- A double gear in a small servo, passing 0.11 N·m to the output wheel at up to 157 rpm.
- Datum: its axis; z 0 at its lower end, where it stands on another gear that turns faster.
- Fixed steel pin, 1.2 mm, right through.
- Driven by: 10 teeth, module 0.4, 25°, shift +0.25, centres 9.0, z 4.4 to 7.5; reduction 3.5.
- Drives: 34 teeth, module 0.475, 25°, shift -0.25, centres 10.925, z 0.2 to 4.6; reduction 34:12.
- The output shaft, 6.9 mm thick, stands beside it at 10.925 mm.
- A fixed boss, 3.2 mm across, comes down round the pin to z 7.1 and limits the end play.
- Greased, -10 to 50 °C; play on the pin shows up at the steering.
- Quantity: 300,000 a year.

The ratios give 35 teeth above and 12 below. The upper wheel is 14.6 mm across and passes the output shaft with about 0.2 mm to spare. It is 2.6 mm thick, and the pinion runs down 4.9 mm from it, past the whole face of the wheel it drives.

I mould it in acetal, which slides on a greased steel pin without a bush. The bore is 1.22 mm: 0.02 mm of play, because any more adds to the free play at the steering. The pinion's roots still stand 1.8 mm outside the bore.

The hub is sunk 0.6 mm, 3.8 mm wide, so that the fixed boss reaches into it. That leaves 0.2 mm of end play and saves height. A ring-shaped dish of the same depth thins the wheel between hub and rim.

CAD program (FreeCAD, mm):

```python
"""Third gear."""

from math import acos, cos, pi, radians, sin, tan
import FreeCAD as App
import Part
from FreeCAD import Vector

ROOT_R = 0.3
SMALL_LEAD_IN = 0.15
MESHES = [(0.3, 9, 50, 0.4, 20), (0.3, 10, 50, 0.4, 20), (0.4, 10, 35, 0.25, 25), (0.475, 12, 34, 0.25, 25)]
BACKLASH = (0.05, 0.05, 0.02, 0.01)
GEAR_TOP_Z = 33.3
FACES = (1.2, 1.5, 2.6, 4.4)
THIRD_Z = 25.8
THIRD_WHEEL_Z = GEAR_TOP_Z - FACES[2]
THIRD_HUB_D, THIRD_HUB_BORE, THIRD_RIM_BORE, THIRD_DISH = 6.0, 3.8, 10.4, 0.6
PIN_BORE = 1.22


def rim(shape, z, radius, x=0.0):
    """The round edges of this radius about (x, 0) at level z."""
    return [e for e in shape.Edges if isinstance(e.Curve, Part.Circle) and abs(e.Curve.Radius - radius) < 0.02 and (e.Curve.Center - Vector(x, 0, z)).Length < 0.01]


def teeth(module, count, shift, pressure_angle, backlash, phase):
    """An involute gear's outline with round roots; a tooth is centred at the angle phase."""
    angle, pitch_r = radians(pressure_angle), module * count / 2
    base_r, tip_r, root_r = pitch_r * cos(angle), pitch_r + module * (1 + shift), pitch_r - module * (1.25 - shift)
    thick = module * (pi / 2 + 2 * shift * tan(angle)) - backlash

    def half(r):
        roll = acos(min(base_r / r, 1))
        return thick / (2 * pitch_r) + tan(angle) - angle - tan(roll) + roll

    foot_r = root_r + module / 4
    start_r = max(base_r, foot_r)
    radii = [start_r + (tip_r - start_r) * (k / 4) ** 1.5 for k in range(5)]
    edges = []
    for k in range(count):
        mid, step = radians(phase) + 2 * pi * k / count, 2 * pi / count
        at = lambda r, a: Vector(r * cos(mid + a), r * sin(mid + a), 0)
        for side in (-1, 1):
            flank = Part.BSplineCurve()
            flank.interpolate([at(r, side * half(r)) for r in radii])
            edges.append(flank.toShape())
            if foot_r < base_r:
                edges.append(Part.LineSegment(at(foot_r, side * half(base_r)), at(base_r, side * half(base_r))).toShape())
        edges.append(Part.Arc(at(tip_r, -half(tip_r)), at(tip_r, 0), at(tip_r, half(tip_r))).toShape())
        edges.append(Part.Arc(at(foot_r, half(start_r)), at(root_r, step / 2), at(foot_r, step - half(start_r))).toShape())
    return Part.Face(Part.Wire(Part.sortEdges(edges)[0]))


def pinion_teeth(stage):
    """The pinion of a mesh; a tooth points along +x."""
    module, count, _, shift, pressure_angle = MESHES[stage]
    return teeth(module, count, shift, pressure_angle, 0, 0)


def wheel_teeth(stage, toward):
    """The wheel of a mesh, with a gap at the angle where its pinion stands; it carries the backlash."""
    module, _, count, shift, pressure_angle = MESHES[stage]
    return teeth(module, count, -shift, pressure_angle, BACKLASH[stage], toward + 180 / count)


# Above the first gear, with its pinion pointing down
height = GEAR_TOP_Z - THIRD_Z
wheel_z = THIRD_WHEEL_Z - THIRD_Z
wheel = wheel_teeth(2, 180).extrude(Vector(0, 0, FACES[2]))
wheel.translate(Vector(0, 0, wheel_z))
pinion = pinion_teeth(3).extrude(Vector(0, 0, wheel_z))
gear = wheel.fuse(pinion)

floor = Vector(0, 0, height - THIRD_DISH)
dish = Part.makeCylinder(THIRD_RIM_BORE / 2, THIRD_DISH, floor)
dish = dish.cut(Part.makeCylinder(THIRD_HUB_D / 2, THIRD_DISH, floor))
gear = gear.cut(dish)
gear = gear.cut(Part.makeCylinder(THIRD_HUB_BORE / 2, THIRD_DISH, floor))
gear = gear.makeFillet(ROOT_R, rim(gear, height - THIRD_DISH, THIRD_RIM_BORE / 2) + rim(gear, height - THIRD_DISH, THIRD_HUB_D / 2))

sink_r = PIN_BORE / 2 + SMALL_LEAD_IN
gear = gear.cut(Part.makeCylinder(PIN_BORE / 2, height))
gear = gear.cut(Part.makeCone(sink_r, 0, sink_r))

result = gear
Part.show(result)
```
